Under a jumping boot two opposed spring arches meet tip to tip, and this part ties their tips together and stores part of the energy of each landing. From the middle of the plane between the arches, each tip carries a 6.4 mm bead centred 124 mm out and 6 mm above or below the plane; the tips are about 50 mm wide, with a notch of 10.6 mm in the middle that starts 118 mm out. The beads must be able to rock, must stay seated in flight, and shouldn't rattle at rest. A 900 N landing spreads the tips by 11 mm in all and pulls with about 1350 N, rising to some 1800 N at full travel. The arches' inner faces lie 22 mm from the plane at 101 mm out, and late in the travel they should be cushioned. It wears out and is changed by hand; 40,000 are needed a year.

Elastic stretch with little loss points to a polyester-type TPE of 63 Shore D, moulded in one piece and gated at one head so that no weld line crosses a strand.

Three strands of 9 × 4.6 mm give 111 mm², so 1350 N is 12 MPa, and the 1800 N of full travel is 16 MPa. Their free length is about 164 mm, and 11 mm of spread stretches them by 7% at most. The hooks are moulded 2.5 mm short at each end, which keeps the beads tight at rest. The arches give nearly all of these 5 mm: the band draws them together with 70 N, which stretches the strands by only 0.4 mm.

Each head, 28 mm high and 48 mm wide, closes round both beads. A ramp leads them in to a catch that stands 1.4 mm above the bead's near side and holds it in flight. A 9.6 mm web fills the notches, so nothing slides sideways. The plate behind the heads is 5.4 × 48 mm: 1800 / 259 = 7 MPa. Rounded fins, which reach 14 mm to each side of the middle plane, meet the arches late in the travel.

The part in FreeCAD (millimetres):

```python
"""Band."""

from math import asin, cos, degrees, hypot, radians, sin
import FreeCAD as App
import Part
from FreeCAD import Vector

ARCH_R = 152
ARCH_RISE = 72
CROWN_T = 10.5
NECK_T = 3.9
LIMB_T, LIMB_ANGLE = 9, 40  # each arch is still this thick at this angle from its crown, in degrees
TIP_X, BEAD_Z, BEAD_D = 124, 6, 6.4
NOTCH_W = 10
BAND_W, BAND_T, BAR_X, BAR_D, STRAND_W, STRAND_T, STRAND_PITCH = 48, 5.4, 87, 10.5, 9, 4.6, 17.5
PRELOAD, CATCH_Z = 2.5, 4.2  # each hook is moulded so much short of its beads, which snap in behind a catch of this height
FIN_X, FIN_Y, FIN_SIZE = 101, 12, (5, 10.5, 14)
HEAD_R, HOOK_X, HEAD_RIBS, HEAD_RIB_W = 14, TIP_X - PRELOAD - 3, 5, 8
ARCH_AXIS = ARCH_RISE - ARCH_R
PLAY = 0.2


def across(outline, width):
    """A part of this width, extruded centred across the boot from its outline in the XZ plane."""
    face = Part.Face(outline).translated(Vector(0, -width / 2, 0))
    return face.extrude(Vector(0, width, 0))


def on_arch(radius, angle):
    return Vector(radius * sin(radians(angle)), 0, ARCH_AXIS + radius * cos(radians(angle)))


def leaf(half=40):
    """An arch from limb to tip: thick over crown and limbs, thin at the neck, with a bead at the tip."""
    angle = degrees(asin(TIP_X / hypot(TIP_X, BEAD_Z - ARCH_AXIS)))
    start, end = on_arch(ARCH_R - LIMB_T, -LIMB_ANGLE), on_arch(ARCH_R, -LIMB_ANGLE)
    limb, neck = on_arch(ARCH_R - LIMB_T, LIMB_ANGLE), on_arch(ARCH_R - NECK_T, angle)
    tip = on_arch(ARCH_R, angle)
    inner = Part.Arc(start, Vector(0, 0, ARCH_RISE - CROWN_T), limb).toShape()

    # the arc from limb to neck leaves the inner arc tangentially
    spoke = limb - inner.Curve.Center
    tangent = Vector(spoke.z, 0, -spoke.x).normalize()
    chord = neck - limb
    bisector = tangent + chord * (1 / chord.Length)
    middle = limb + bisector * (chord.Length / bisector.Length**2)

    outline = Part.Wire([
        inner,
        Part.Arc(limb, middle, neck).toShape(),
        Part.makeLine(neck, tip),
        Part.Arc(tip, Vector(0, 0, ARCH_RISE), end).toShape(),
        Part.makeLine(end, start),
    ])
    arch = across(outline, 2 * half)
    bead = Part.makeCylinder(BEAD_D / 2, 2 * half, Vector(TIP_X, -half, BEAD_Z), Vector(0, 1, 0))
    return arch.fuse(bead).removeSplitter()


def band_head(less, width):
    r = HEAD_R - less
    bottom, top = Vector(HOOK_X, 0, -r), Vector(HOOK_X, 0, r)
    arc = Part.Arc(bottom, Vector(HOOK_X + r, 0, 0), top)
    return across(Part.Wire([arc.toShape(), Part.makeLine(top, bottom)]), width)


def hook_rooms(s):
    """Where the two arches lie in a head of the band, to one side of its web."""
    upper = leaf(30)
    lower = upper.rotated(Vector(0, 0, 0), Vector(1, 0, 0), 180)
    shift = Vector(-PRELOAD, s * (NOTCH_W / 2 - PLAY + 30), 0)
    return [upper.translated(shift), lower.translated(shift)]


def make_band():  # polyester elastomer, 63 Shore D, modulus 280 MPa, at its free length
    rib = band_head(0, HEAD_RIB_W)
    rib = rib.makeFillet(0.9, [e for e in rib.Edges if isinstance(e.Curve, Part.Circle)])

    stretch = App.Matrix()
    stretch.scale(*FIN_SIZE)
    fin = Part.makeSphere(1, Vector(0, 0, 0), Vector(0, 1, 0)).transformGeometry(stretch)

    end = band_head(1, BAND_W - 1)
    rib_pitch = (BAND_W - HEAD_RIB_W) / (HEAD_RIBS - 1)
    for i in range(HEAD_RIBS):
        end = end.fuse(rib.translated(Vector(0, (i - (HEAD_RIBS - 1) / 2) * rib_pitch, 0)))
    plate = Part.makeBox(HOOK_X - BAR_X, BAND_W, BAND_T, Vector(BAR_X, -BAND_W / 2, -BAND_T / 2))
    bar = Part.makeCylinder(BAR_D / 2, BAND_W, Vector(BAR_X, -BAND_W / 2, 0), Vector(0, 1, 0))
    end = end.fuse(plate).fuse(bar)

    ramp = [(HOOK_X - 6, 2), (HOOK_X - 1, CATCH_Z), (HOOK_X + 2, CATCH_Z)]  # leads the bead in, and keeps it under the hook in flight
    points = [Vector(x, 0, z) for x, z in ramp + [(x, -z) for x, z in ramp[::-1]]]
    catch = across(Part.makePolygon(points + points[:1]), BAND_W)
    end = end.fuse(catch).removeSplitter()

    for y in (-FIN_Y, FIN_Y):  # fins cushion the arches late in the stroke
        end = end.fuse(fin.translated(Vector(FIN_X, y, 0)))

    for room in hook_rooms(-1) + hook_rooms(1):
        end = end.cut(room)

    for z in (-1, 1):  # cores out the web
        end = end.cut(Part.makeCone(2, 2.3, HEAD_R, Vector(TIP_X + 1, 0, 0), Vector(0, 0, z)))
    end = end.removeSplitter()

    r = STRAND_T / 2
    y = STRAND_W / 2 - r
    a, b = Vector(-BAR_X, y, -r), Vector(-BAR_X, y, r)
    c, d = Vector(-BAR_X, -y, r), Vector(-BAR_X, -y, -r)
    slot = Part.Wire([
        Part.Arc(a, Vector(-BAR_X, y + r, 0), b).toShape(),
        Part.makeLine(b, c),
        Part.Arc(c, Vector(-BAR_X, -y - r, 0), d).toShape(),
        Part.makeLine(d, a),
    ])
    strand = Part.Face(slot).extrude(Vector(2 * BAR_X, 0, 0))
    strands = [strand.translated(Vector(0, i * STRAND_PITCH, 0)) for i in (-1, 0, 1)]
    other_end = end.rotated(Vector(0, 0, 0), Vector(0, 0, 1), 180)
    return end.multiFuse(strands + [other_end]).removeSplitter()


result = make_band()
Part.show(result)
```
